This cover closes the front of a bench pump, where a fan and a crank turn, and lets cooling air through. Distances are from the seam with the housing; heights are from the shaft axis.

- Housing outline: 112 mm wide, 60 mm below to 84 mm above the axis, corners rounded to 4 mm, with side bands 1.5 mm proud from 43.5 mm below to 67.5 mm above it, including a 4 mm ramp at each end. Walls 2.5 mm at the seam; behind it the inside of the sides and floor closes in by 0.9°.
- Under the housing's roof, at ±30 mm, are two grooves from 9.8 to 13.8 mm behind the seam. The roof there is 80.4 mm up and the grooves' top 81.2 mm, flat over a width of 10 mm.
- One 3.3 mm hole in the housing's underside, on the centreline, 7 mm behind the seam.
- Fan: 92 mm diameter, from 17.5 to 33.5 mm behind the seam. Air must not turn back round its tips.
- No 12 mm test finger may reach it. Drips must run off outside.
- No screws in the visible face; flame-retardant material.
- 10,000 a year.

Air, fingers and drips are all dealt with by sloping louvres. Eleven blades at 11.3 mm pitch fall towards the outside, so water runs off their lips, and the passages between them narrow to 4.2 mm. The lips bow out by 5 mm in the middle.

Behind them a round shroud reaches 30 mm into the housing, 1.9 to 2.1 mm clear of the fan's tips. The louvres are blind outside the shroud, which closes the way back round the fan.

Two hooks at the top snap into the roof's grooves. A boss at the bottom takes one 2.9 mm tapping screw from below, so the face stays clean and the cover can't be pulled off without a tool. Two fins centre it between the side walls.

All this in one piece means injection moulding, in ABS of grade V0. The rim wall is 2.2 mm. Slides form the hooks' catches and the screw hole, and a second hole cores out the boss. That alone would leave a sink mark: in the middle a solid lowest blade would be over 5 mm thick, and over 6 mm where the boss meets it, against 2.2 mm in the rim. So a fin on the screw hole's slide also cores out the boss's root from the underside, and two ribs on the mould's core hollow the blade from behind, out to 40 mm each side of the middle. A pocket from below along the whole blade would notch the cover's rounded front edge. The walls left are about 2 to 2.9 mm thick, the thickest under the ribs, and under 4 mm where they meet.

CAD program (FreeCAD, mm):

```python
"""Front cover. x runs outwards from the seam, so the housing lies at negative x; z = 0 is 68 mm below the shaft axis."""

import math

import FreeCAD as App
import Part
from FreeCAD import Vector

HALF_W, BOTTOM_Z, TOP_Z, CORNER_R = 56, 8, 152, 4
BAND, BAND_Z, BAND_RAMP = 1.5, (24.5, 135.5), 4  # the raised band along each side
WALL = 2.5
DRAFT = 0.6
ROOF_Z = 148.5
AXIS_Z = 68
FAN_R = 46
FRONT_COVER_T = 8
FRONT_PANEL = 3.5
LOUVRES, LOUVRE_Z, LOUVRE_PITCH, LOUVRE_BOW, LOUVRE_RISE = 11, 12.8, 11.3, 5, 4.6
GRILLE_W, GRILLE_TOP_Z, TAIL_RISE, GRILLE_BACK = 103, 133, 6.8, 1.3
SHROUD_R, SHROUD_L = FAN_R + 1.5, 30
HOOK_X = 9.8
HOOK_Y = 30
HOOK_Z = ROOF_Z - 0.4
HOOK_W = 10
HOOK_GROOVE = (4, 1.1)
GRILLE_SCREW_X, GRILLE_BOSS_Z = 7, BOTTOM_Z + WALL + 0.18  # from below


def polygon(points):
    """A closed wire through the points."""
    return Part.makePolygon(points + points[:1])


def corners(points):
    """Each (y, z) corner, anticlockwise, with the outward normals of the two sides that meet there."""
    points = [Vector(0, y, z) for y, z in points]
    normals = [(b - a).cross(Vector(1, 0, 0)).normalize() for a, b in zip(points, points[1:] + points[:1])]
    return list(zip(points, normals[-1:] + normals[:-1], normals))


def grown(points, amount):
    """The (y, z) corners with every side moved outwards."""
    moved = [p + (n1 + n2) * (amount / (1 + n1.dot(n2))) for p, n1, n2 in corners(points)]
    return [(p.y, p.z) for p in moved]


def outline(points, radius=0.0, grow=0.0):
    """The wire round (y, z) corners, rounded and then grown."""
    points = grown(points, grow)
    if not radius:
        return polygon([Vector(0, y, z) for y, z in points])
    arcs = []
    for p, n1, n2 in corners(points):
        r = math.copysign(radius, n1.cross(n2).x) + grow  # negative in a hollow corner
        centre = p - (n1 + n2) * (r / (1 + n1.dot(n2)))
        middle = (n1 + n2).normalize()
        arcs.append(Part.Arc(centre + n1 * r, centre + middle * r, centre + n2 * r))
    edges = []
    for arc, after in zip(arcs, arcs[1:] + arcs[:1]):
        edges += [arc.toShape(), Part.LineSegment(arc.EndPoint, after.StartPoint).toShape()]
    return Part.Wire(edges)


def tapered(x, points, depth, taper, radius=0.0):
    """A prism along the shaft from x, narrowing over its depth."""
    inset = abs(depth) * math.tan(math.radians(taper))
    start = outline(points, radius).translated(Vector(x, 0, 0))
    end = outline(points, radius, -inset).translated(Vector(x + depth, 0, 0))
    return Part.makeLoft([start, end], True, True)


def rectangle(width, low, high, y=0.0):
    return [(y - width / 2, low), (y + width / 2, low), (y + width / 2, high), (y - width / 2, high)]


def crosswise(points, half):
    """A prism along y, half each way, from its (x, z) section."""
    section = Part.Face(polygon([Vector(x, -half, z) for x, z in points]))
    return section.extrude(Vector(0, 2 * half, 0))


def turned(*points):
    """A body of revolution about the shaft through (r, x) points."""
    section = Part.Face(polygon([Vector(x, 0, AXIS_Z - r) for r, x in points]))
    return section.revolve(Vector(0, 0, AXIS_Z), Vector(1, 0, 0), 360)


def case_outline(grow=0.0):
    """The case's (y, z) corners and their radius."""
    low, high = BAND_Z
    side = [(HALF_W, BOTTOM_Z), (HALF_W, low), (HALF_W + BAND, low + BAND_RAMP), (HALF_W + BAND, high - BAND_RAMP), (HALF_W, high), (HALF_W, TOP_Z)]
    points = side + [(-y, z) for y, z in reversed(side)]
    return grown(points, grow), CORNER_R + max(grow, -1)


def cover_blank(depth):
    points, radius = case_outline()
    blank = tapered(0, points, depth, 1, radius)
    front = [e for e in blank.Edges if e.CenterOfMass.x > depth - 0.01]
    return blank.makeFillet(2.8, front)


def cover_hollow(depth):
    points, radius = case_outline(-2.2)
    return tapered(0, points, depth, 1, radius)


def louvre(drop=0.0):
    """A blade that sheds spills: its lip bows out in the middle. The lowest also drops to the cover's edge."""
    back = FRONT_COVER_T - FRONT_PANEL
    sections = []
    for share, bow in ((-1, 0), (-0.6, 0.45), (-0.25, 0.85), (0, 1), (0.25, 0.85), (0.6, 0.45), (1, 0)):
        lip, low = FRONT_COVER_T - 0.2 + bow * LOUVRE_BOW, -bow * drop
        y = -share * (GRILLE_W / 2 + 0.5)
        points = [(back - 0.2, low - 0.2), (lip, low), (lip, low + 0.9), (back - 0.2, LOUVRE_RISE)]
        sections.append(polygon([Vector(x, y, z) for x, z in points]))
    return Part.makeLoft(sections, True, False, False, 8)


def behind_louvres(*section):
    row = crosswise(section, GRILLE_W / 2 - 1)
    return Part.makeCompound([row.translated(Vector(0, 0, LOUVRE_Z + k * LOUVRE_PITCH)) for k in range(LOUVRES - 1)])


def louvre_gaps():
    back = FRONT_COVER_T - FRONT_PANEL
    return behind_louvres((back, LOUVRE_RISE), (back, LOUVRE_PITCH - 0.2), (GRILLE_BACK, LOUVRE_PITCH - 0.3), (GRILLE_BACK, TAIL_RISE))


def grille_pins():
    """The grille screw's pilot hole, and one that cores out its boss"""
    r, depth = 2.35 / 2, 8
    tip_r = r - depth * math.tan(math.radians(DRAFT))
    return Part.makeCompound([Part.makeCone(r, tip_r, depth, Vector(x, 0, GRILLE_BOSS_Z)) for x in (-GRILLE_SCREW_X, -2)])


def grille_back():
    """The gaps are blind outside the shroud, so the fan's air can't turn back round its tips"""
    back, low, r = FRONT_COVER_T - FRONT_PANEL, LOUVRE_Z - 0.2, SHROUD_R
    grille = tapered(back, rectangle(GRILLE_W + 1, low, low + (LOUVRES - 1) * LOUVRE_PITCH + 1.6), -back, 1)
    grille = grille.fuse(tapered(back, rectangle(GRILLE_W + 1, low, GRILLE_TOP_Z + 1), -GRILLE_BACK, 1)).removeSplitter()
    grille = grille.cut(behind_louvres((0, 1.3), (back - 1, 1.4), (back - 1, 2.6), (0, TAIL_RISE - 1.6)))
    fin_z = LOUVRE_Z + 5 * LOUVRE_PITCH + 0.6
    fins = []
    for reach, depth in ((HALF_W, back), (HALF_W + BAND - WALL - 0.15, back + 5)):  # two fins centre it between the side walls
        for side in (-1, 1):
            points = rectangle(reach - r - 1, fin_z - 0.7, fin_z + 0.7, side * (reach + r + 1) / 2)
            fins.append(tapered(back, points, -depth, DRAFT))
    grille = grille.multiFuse(fins).removeSplitter()
    grille = grille.cut(turned((0, 0), (r + 1, 0), (r + 1, GRILLE_BACK), (0, GRILLE_BACK)))
    grille = grille.fuse(turned((r, back), (r + 2.5, back), (r + 1.9, -SHROUD_L), (r + 0.6, -SHROUD_L))).removeSplitter()
    grille = grille.cut(louvre_gaps())
    # the screw's boss, under the shroud
    points = [(back, -3.15), (back, 3.15), (-GRILLE_SCREW_X - 3, 3), (-GRILLE_SCREW_X - 3, -3)]
    boss = Part.Face(polygon([Vector(x, y, GRILLE_BOSS_Z) for x, y in points])).extrude(Vector(0, 0, 8.5))
    grille = grille.fuse(boss).removeSplitter()
    foot = tapered(back, rectangle(6.4, GRILLE_BOSS_Z - 1, GRILLE_BOSS_Z + 1), -back, DRAFT)
    grille = grille.fuse(foot).removeSplitter()
    return grille.cut(grille_pins())


def blade_cores():
    """They hollow the lowest blade: a fin from below at the boss's root, and a rib from behind on each side of it"""
    fin = crosswise([(1.7, -1), (12, -1), (2.2, 7.9), (1.8, 7.9)], 2)
    section = [(-1.2, -2), (1.2, -2), (1.1, 9), (-1.1, 9)]
    cores = [fin.common(Part.Face(outline(section)).extrude(Vector(15, 0, 0)))]
    rib = crosswise([(4, 2.8), (7.4, 3.2), (6.1, 4.3), (4, 4.4)], GRILLE_W / 2)
    plan = [(3, 3.5), (7.5, 3.6), (4.6, 40), (3, 40)]  # shallower outwards, as the lip bows less there
    for side in (-1, 1):
        cores.append(rib.common(Part.Face(polygon([Vector(px, side * py, 0) for px, py in plan])).extrude(Vector(0, 0, 8))))
    return Part.makeCompound(cores).translated(Vector(0, 0, BOTTOM_Z))


def cover_hook():
    """It snaps into a groove under the housing's roof"""
    back, x, tip = FRONT_COVER_T - FRONT_PANEL, -HOOK_X, -HOOK_X - HOOK_GROOVE[0]
    section = [(back, -1.8), (back, 2), (0, 2), (0, 0), (x + 0.15, 0), (x - 0.55, 0.85), (x - 1.4, 0.85), (tip, 0), (tip, -1.4)]
    hook = crosswise(section, HOOK_W / 2).translated(Vector(0, 0, HOOK_Z))
    plan = [(back, -HOOK_W / 2), (back, HOOK_W / 2), (tip, HOOK_W / 2 - 0.4), (tip, 0.4 - HOOK_W / 2)]
    return hook.common(Part.Face(polygon([Vector(px, py, 0) for px, py in plan])).extrude(Vector(0, 0, TOP_Z)))


back = FRONT_COVER_T - FRONT_PANEL
cover = cover_blank(FRONT_COVER_T)
cover = cover.cut(tapered(FRONT_COVER_T, rectangle(GRILLE_W, LOUVRE_Z + 0.5, GRILLE_TOP_Z), -FRONT_PANEL, 1, 3))
blades = [louvre(LOUVRE_Z - BOTTOM_Z - 0.8).translated(Vector(0, 0, LOUVRE_Z))]
blade = louvre()
blades += [blade.translated(Vector(0, 0, LOUVRE_Z + k * LOUVRE_PITCH)) for k in range(1, LOUVRES)]
cover = cover.multiFuse(blades).removeSplitter()
cover = cover.cut(cover_hollow(back))
cover = cover.fuse(grille_back()).removeSplitter()
cover = cover.cut(blade_cores())
hook = cover_hook()
cover = cover.multiFuse([hook.translated(Vector(0, y, 0)) for y in (-HOOK_Y, HOOK_Y)]).removeSplitter()

result = cover
Part.show(result)
```
